A small motor drives a pusher fan at the rear edge of a toy car. It needs a holder. Datum: on the motor's axis, in the can's shaft-end face; the shaft points to the rear.

- Can: 24.4 mm across, 12.3 long, edge radius 0.8 at the shaft end, wall 0.5.
- Its front rim has a notch 6.4 wide and 3.5 deep, centred 40° from straight down, to the right as seen from the front. Two 0.9 mm leads leave through it. The motor's end cover has a flat there, 11.1 from the axis.
- The holder stands on an adhesive foam pad 24.2 below the axis. The pad is 20 wide and runs from 1.3 behind the datum to 18.7 ahead.
- The fan's blades pass 4.9 behind the datum.
- A fingertip may push the motor forward along its axis with 15 N. The motor must not turn or fall out to the rear.
- A child fits the motor by hand, without tools, with 50 N at most.
- Up to 60 °C.
- 100,000 a year, from a mould without side slides.

The one large load pushes the motor forward, so it enters from behind and meets a solid stop. Two lugs, 1.9 mm wide, stand in the notch. They stop the can, keep it from turning and let the leads pass between them. They bear on about 1.6 mm², or 9 MPa at 15 N.

The moulding is ABS, which keeps its spring better than PP at 60 °C. Two horns, 1.45 mm thick, reach round the can. A rib in each is spread by 0.35 mm and presses the can onto two rails without draft. The rest of the cradle is drafted and clears the can. Each rib begins with a barb that overlaps the can's rounded edge by 0.4 mm once closed; its hold needs a test.

The ribs widen by 3° a side toward the front, so the mould's halves can shut along them without slides.

The foot is 27.8 mm wide and 11.3 deep, on a floor that runs on to 20. It is cored from behind to 1.5 mm outer walls, with a hollow pillar between two pockets.

A floor no deeper than the foot would be too short for the push. 15 N at 24.2 mm above the pad tips the holder with 363 N mm, and on 20 × 11.3 mm of pad that would pull at the rear edge with about 0.85 MPa; foam tape holds roughly 0.5. So the floor runs 8.7 mm further forward, to the pad's front edge, which lowers the pull to about 0.28 MPa, or 0.3 with the floor's own bending. It is 20 mm wide there, like the pad, and its front corners are rounded by 3 mm, so the leads can drop past it. It thins from 1.8 mm at the foot to 1.5 at the front edge, and the push bends it with about 14 MPa, which ABS bears at 60 °C.

The part in build123d (millimetres):

```python
"""Motor clip. z is the cradle's axis, from the clip's back toward its front; the foot is at -y.
z = 0 is the clip's back, 1.3 behind the brief's datum, which is at z = 1.3."""

from math import radians, tan
from build123d import *

DRAFT = 1
LEAD_IN = 0.3
ROOT_R = 0.5  # inside corners of the mouldings
CAN_D = 24.4
CAN_L = 12.3
NOTCH_W, COVER_FLAT = 6.4, 11.1  # the leads leave through a notch in the can, past a flat on the cover
NOTCH_L = 3.5
MOTOR_TURN = 40  # the leads leave low on the right
CLIP_W, CLIP_DEPTH, CLIP_AXIS, CLIP_HORN, CLIP_CORNER, CLIP_EDGE = 27.8, 11.3, 24.2, 9.1, 0.8, 0.5
CLIP_WALL, CLIP_DRAFT, POCKET_CORNER = 1.5, 0.8, 0.8
PILLAR_W, PILLAR_T = 9, 1  # the pillar between the foot's two pockets is cored out as well
FLOOR_W, FLOOR_L, FLOOR_CORNER = 20, 20, 3  # the foot's floor runs on to the pad's front edge; the leads drop past its corners
CRADLE_D, RAMP_L = 24.9, 1.1  # at the back: the drafted cradle clears the can all round
RAIL_W, RAIL_ANGLE = 1.2, 40  # two rails without draft, at the can's own size, carry it
JAW_D, JAW_ANGLE, JAW_W = 23.7, 34, 1.6  # a rib in each horn, its face without draft: the can spreads it by 0.35, and it presses back with 6 N
SHUT_OFF_DRAFT = 3  # toward the front the ribs widen and the horns' tips fall, as the mould's halves shut on each other along them
BARB_D, BARB_L = 22.9, 1.3  # each of these ribs begins with a barb, which closes behind the can
LUG_R, LUG_SPAN, LUG_GAP, LUG_Z = COVER_FLAT + 0.2, NOTCH_W - 0.4, 2.2, BARB_L + CAN_L - NOTCH_L
ON_FLOOR = (Align.CENTER, Align.CENTER, Align.MIN)


def slope(length, angle=DRAFT):
    return length * tan(radians(angle))


def horn_tips():
    """The plane in which both horns end."""
    return Plane((0, CLIP_HORN, 0), z_dir=(0, 1, slope(1, SHUT_OFF_DRAFT)))


def jaw_flanks(angle):
    """A horn's rib as seen from the cradle's axis."""
    with BuildSketch(Plane.YZ.rotated((0, 0, angle))) as flanks:
        Trapezoid(JAW_W + 2 * slope(CLIP_DEPTH, SHUT_OFF_DRAFT), CLIP_DEPTH, 90 - SHUT_OFF_DRAFT, rotation=180, align=(Align.CENTER, Align.MAX))
    return flanks.sketch


half, back, front, in_wall = CLIP_W / 2, CRADLE_D / 2, CRADLE_D / 2 - slope(CLIP_DEPTH, CLIP_DRAFT), (CRADLE_D + CLIP_WALL) / 2
with BuildPart() as clip:
    with BuildSketch() as outline:
        with BuildLine():
            Polyline((-half, 0), (-half, -CLIP_AXIS), (half, -CLIP_AXIS), (half, 0))
            ThreePointArc((half, 0), (0, half), (-half, 0))
        make_face()
        fillet(outline.vertices().group_by(Axis.Y)[0], CLIP_CORNER)
    extrude(amount=CLIP_DEPTH, taper=CLIP_DRAFT)
    split(bisect_by=horn_tips(), keep=Keep.BOTTOM)
    fillet(clip.faces().sort_by(Axis.Y)[-1].edges().sort_by(Axis.Z)[1:-1], CLIP_CORNER)
    fillet(clip.edges().group_by(Axis.Z)[-1], CLIP_EDGE)
    # Cradle, and the rails in it
    Cone(back, front, CLIP_DEPTH, align=ON_FLOOR, mode=Mode.SUBTRACT)
    for side in (-1, 1):
        with BuildSketch(Plane.XZ.rotated((0, 0, side * RAIL_ANGLE - 90))):
            Polygon((back, 0), (in_wall, 0), (in_wall, CLIP_DEPTH), (CAN_D / 2, CLIP_DEPTH), (CAN_D / 2, RAMP_L), align=None)
        extrude(amount=RAIL_W / 2, both=True)
    # Rib and barb of each horn
    for angle in (JAW_ANGLE, 180 - JAW_ANGLE):
        with BuildPart():
            with BuildSketch(Plane.XZ):
                Polygon((back, 0), (in_wall, 0), (front, CLIP_DEPTH), (JAW_D / 2, CLIP_DEPTH - RAMP_L),
                        (JAW_D / 2, BARB_L), (BARB_D / 2, BARB_L), (BARB_D / 2, RAMP_L), align=None)
            revolve(axis=Axis.Z)
            extrude(jaw_flanks(angle), amount=half, mode=Mode.INTERSECT)
    # Stop lugs, one each side of the leads
    with BuildSketch(Plane.YZ.rotated((0, 0, MOTOR_TURN - 90)).offset(LUG_R)) as lugs:
        with Locations((0, LUG_Z)):
            Rectangle(LUG_SPAN, CLIP_DEPTH - LUG_Z, align=(Align.CENTER, Align.MIN))
            chamfer(lugs.vertices().group_by(Axis.Y)[0], LEAD_IN)
            Rectangle(LUG_GAP, CLIP_DEPTH, mode=Mode.SUBTRACT)
    extrude(amount=CLIP_WALL)
    # The foot is cored to an even wall
    with BuildSketch() as pockets:
        Rectangle(CLIP_W - 2 * CLIP_WALL, CLIP_AXIS - CLIP_WALL, align=(Align.CENTER, Align.MAX))
        Circle(front + CLIP_WALL, mode=Mode.SUBTRACT)
        with GridLocations(PILLAR_W - PILLAR_T, 0, 2, 1):
            Rectangle(PILLAR_T, CLIP_AXIS, align=(Align.CENTER, Align.MAX), mode=Mode.SUBTRACT)
        fillet(pockets.vertices(), POCKET_CORNER)
    extrude(amount=CLIP_DEPTH - CLIP_WALL, taper=CLIP_DRAFT, mode=Mode.SUBTRACT)
    fillet(clip.edges(Select.LAST).group_by(Axis.Z)[-1], ROOT_R)
    # The floor runs on over the whole pad, from a bevelled root. Half the draft keeps its underside down on the foam
    reach = FLOOR_L + CLIP_WALL  # its side view is drawn past the pad's edge, and the plan cuts it there
    under = slope(reach, DRAFT / 2) - CLIP_AXIS
    root = under + CLIP_WALL + slope(reach - CLIP_DEPTH)
    with BuildPart():
        with BuildSketch(Plane.YZ):
            Polygon((-CLIP_AXIS, 0), (under, reach), (under + CLIP_WALL, reach), (root, CLIP_DEPTH + ROOT_R),
                    (root + 2 * ROOT_R, CLIP_DEPTH - ROOT_R), (CLIP_WALL / 2 - CLIP_AXIS, CLIP_DEPTH - CLIP_WALL / 2), align=None)
        extrude(amount=half, both=True)
        with BuildSketch(Plane.XZ) as plan:
            Trapezoid(FLOOR_W + 2 * slope(FLOOR_L, DRAFT / 2), 2 * FLOOR_L, 90 - DRAFT / 2)
            fillet(plan.vertices().group_by(Axis.Y)[-1], FLOOR_CORNER)
        extrude(amount=CLIP_AXIS + CLIP_WALL, both=True, mode=Mode.INTERSECT)

result = clip.part
```
